- Lid of a sweeper's filter chamber, lifted off by hand to change the filter.
- Datum: machine centreline; y back from the nose.
- The chamber's upper edge is level. Its outer faces lie at x ±167, y 582 and y 811. A foam ring under the lid, about 11 wide, seals on it.
- Two M6 rods come up at (±151, 700), with knurled nuts above. Sleeves round them, 10 across, stop the lid 7 mm above the edge.
- Two bow handles, each on M5 screws 112 apart along y, centred at (±70, 700).
- In front stands the fan's guard, higher than the lid, with its rear face at y 578. The lid lifts out through an opening in the machine's top, which spans x ±173 and ends at y 817.
- Someone may sit on the machine: 1,000 N then comes down on the handles.
- Dry; suction below. 1,500 a year.

The sitter sets the thickness. Each handle passes on 500 N, 81 mm from the nearest sleeve, which bends the lid with 40 N m. Through the handle screws' holes 224 mm of width remain. If all of it shares the load, 3 mm steel sees about 120 MPa. At 2 mm it would be 271 MPa, above the 235 MPa yield of S235.

A flat plate is enough then, without bends or ribs: 342 × 235 mm, with 8 mm corners. It stands 4 mm over the chamber at the sides and rear and 2 mm at the front, so the foam ring covers the whole edge. That leaves 2 mm to the fan's guard and to the sides and rear of the opening, so the plate can't grow.

The rod holes are 6.6 mm, so the lid drops on easily, and the 10 mm sleeves can't pass them. Four 5.5 mm holes take the handle screws from below.

Laser cutting makes all of it in one pass. The part is zinc plated, as it is handled and its edges are bare. It weighs 1.9 kg.

The part in CadQuery (millimetres):

```python
"""Box cover."""

import cadquery as cq

SIDES = (1, -1)
PLATE = 3
BULKHEAD_Y = 582
FILTER_Y = 700
ROD_X = 151
BOX_HALF = 164
BOX_END_Y = 808
BOX_HANDLE_X = 70
HANDLE_PITCH = 112

RODS = [(side * ROD_X, FILTER_Y) for side in SIDES]
BOX_HANDLE_SCREWS = [(x * BOX_HANDLE_X, FILTER_Y + y * HANDLE_PITCH / 2) for x in SIDES for y in SIDES]

cover = (
    cq.Workplane("XY")
    .moveTo(-BOX_HALF - 7, BULKHEAD_Y - 2)
    .lineTo(BOX_HALF + 7, BULKHEAD_Y - 2)
    .lineTo(BOX_HALF + 7, BOX_END_Y + 7)
    .lineTo(-BOX_HALF - 7, BOX_END_Y + 7)
    .close()
    .extrude(PLATE)
    .edges("|Z")
    .fillet(8)
    .faces(">Z")
    .workplane(origin=(0, 0, PLATE))
    .pushPoints(RODS)
    .hole(6.6)
    .faces(">Z")
    .workplane(origin=(0, 0, PLATE))
    .pushPoints(BOX_HANDLE_SCREWS)
    .hole(5.5)
)

result = cover
```
